Background: a blower is bolted across two folded supports, low in a wheeled machine. The gap between the supports is open to the floor. This part closes it, to keep splashes and dust from being thrown up at the blower.

From the middle of the gap:
- The supports' flat tops run from 52 to 91 mm on either side, and lengthwise onto the side rails, to y = ±298.
- The blower's foot is 154 mm wide and stands on top of this part. Its M8 screws pass through at x = ±66, y = 62 and 122, into the supports.
- Screw heads, 10.5 mm across, stand on the supports at x = ±83, y = ±285.
- The 64 N weight of the blower should go straight into the supports.
- It should cover the full 540 mm between the rails.
- Wet floor; 10 a year.

This is a cover that gets clamped, not a beam. The foot's screws lie over the supports' flat tops, so the blower's weight passes through the sheet's thickness. A flat piece of 1.5 mm stainless 304, laser-cut and passivated, is enough, with no folds.

It is 156 mm wide, 1 mm more than the foot on each side, and rests 26 mm on each support. The length is 556 mm. That covers the 540 mm between the rails and ends 1.75 mm short of the support screws' heads, which start at y = 279.75.

Four 9 mm holes take the blower's own M8 screws, so the sheet needs no fixings of its own. The corners are rounded to 2 mm, because hands reach in here.

CAD program (FreeCAD, mm):

```python
"""Shelf."""

import FreeCAD as App
import Part
from FreeCAD import Vector

SIDES = (-1, 1)
CLEARANCE = {3: 3.4, 4: 4.5, 5: 5.5, 6: 6.6, 8: 9}
SHEET = 1.5
SHELF_W = 156
SHELF_L = 556
BLOWER_Y = -28
BLOWER_HOLES = [(side * 66, y) for side in SIDES for y in (90, 150)]

shelf = Part.makeBox(SHELF_W, SHELF_L, SHEET, Vector(-SHELF_W / 2, -SHELF_L / 2, -SHEET / 2))
shelf = shelf.makeFillet(2, [e for e in shelf.Edges if abs(e.Length - SHEET) < 1e-6])
holes = [
    Part.makeCylinder(CLEARANCE[8] / 2, SHEET + 2, Vector(x, BLOWER_Y + y, -SHEET / 2 - 1))
    for x, y in BLOWER_HOLES
]
shelf = shelf.cut(holes)

result = shelf
Part.show(result)
```
